Inside the handle console of a floor scrubber, this part carries two finger triggers and the one switch that both of them press. It is fixed to the inner face of a steel panel and goes into the console with it through an opening 83 high and 118 wide; measured inward from that face and from the centre line, the triggers turn on M8 screws at 98 in and ±44, rest against 6 mm pins at 90.6 and ±12, and are pushed back by springs at ±24, which seat 125 in and 11.3 above the triggers' base, while the switch takes M3 screws at 112 and ±11. A 20 N pull at the finger loads a pivot with about 76 N, the screws go in from one side only once the panel is in place, and 2,000 are wanted each year.

All these points belong to one small mechanism, so one piece of sheet holds them in true position. It is 3.04 mm mild steel with two bends. The flange at the panel is spot welded to it, the long shelf carries pivots and switch, and the upturned end is the springs' wall.

At 112 wide and 50 high overall, it passes through the 83 × 118 opening.

Nobody can hold a nut behind the shelf once the panel is in. The pivots therefore get 10.5 mm holes for self-clinching M8 nuts, and the switch's holes are tapped M3 in the sheet.

Four 6 mm holes are reamed for pressed pins. Two pins on the shelf stop the released triggers, and two on the wall centre the springs.

The blank is laser cut, and the part is powder coated after welding, with the fitted holes masked.

CAD program (CadQuery, mm):

```python
"""Trigger bracket.

The origin is on the shelf's upper face, midway between the triggers' pivots.
x runs toward the panel, whose inner face is at x = 98, and z runs up.
"""

import cadquery as cq

SHEET = 3.04
BEND, PLAY = 1.05, 0.3  # inside bend radius in thicknesses; play under a trigger
DOWEL = 6
CLINCH = 10.5
SIDES = (-1, 1)
ROLLER_W = 22  # height of a trigger's hub
TRIGGER_IN = 98
TRIGGER_Y = 44
SPRING_Y = 24
SPRING_WALL = 30
TRIGGER_STOPS = [(7.4, s * 12) for s in SIDES]
SWITCH_SCREWS = [(-14, s * 11) for s in SIDES]

inside = BEND * SHEET
outside = inside + SHEET

spring_pegs = [(s * SPRING_Y, PLAY + ROLLER_W / 2) for s in SIDES]

# The section of the bent sheet
bracket = (
    cq.Workplane("XZ")
    .moveTo(-SPRING_WALL, 24)
    .lineTo(-SPRING_WALL, inside)
    .tangentArcPoint((outside, -outside))
    .lineTo(TRIGGER_IN - outside, -SHEET)
    .tangentArcPoint((inside, -inside))
    .lineTo(TRIGGER_IN - SHEET, -26)
    .lineTo(TRIGGER_IN, -26)
    .lineTo(TRIGGER_IN, -outside)
    .tangentArcPoint((-outside, outside))
    .lineTo(-SPRING_WALL + outside, 0)
    .tangentArcPoint((-inside, inside))
    .lineTo(-SPRING_WALL + SHEET, 24)
    .close()
    .extrude(56, both=True)
)

# Holes in the floor
for spots, d in (
    ([(0, s * TRIGGER_Y) for s in SIDES], CLINCH),
    (TRIGGER_STOPS, DOWEL),
    (SWITCH_SCREWS, 3),
):
    bracket = bracket.cut(
        cq.Workplane("XY").pushPoints(spots).circle(d / 2).extrude(-SHEET)
    )

# Holes for the spring pegs in the wall
result = bracket.cut(
    cq.Workplane("YZ", origin=(-SPRING_WALL, 0, 0))
    .pushPoints(spring_pegs)
    .circle(DOWEL / 2)
    .extrude(SHEET)
)
```
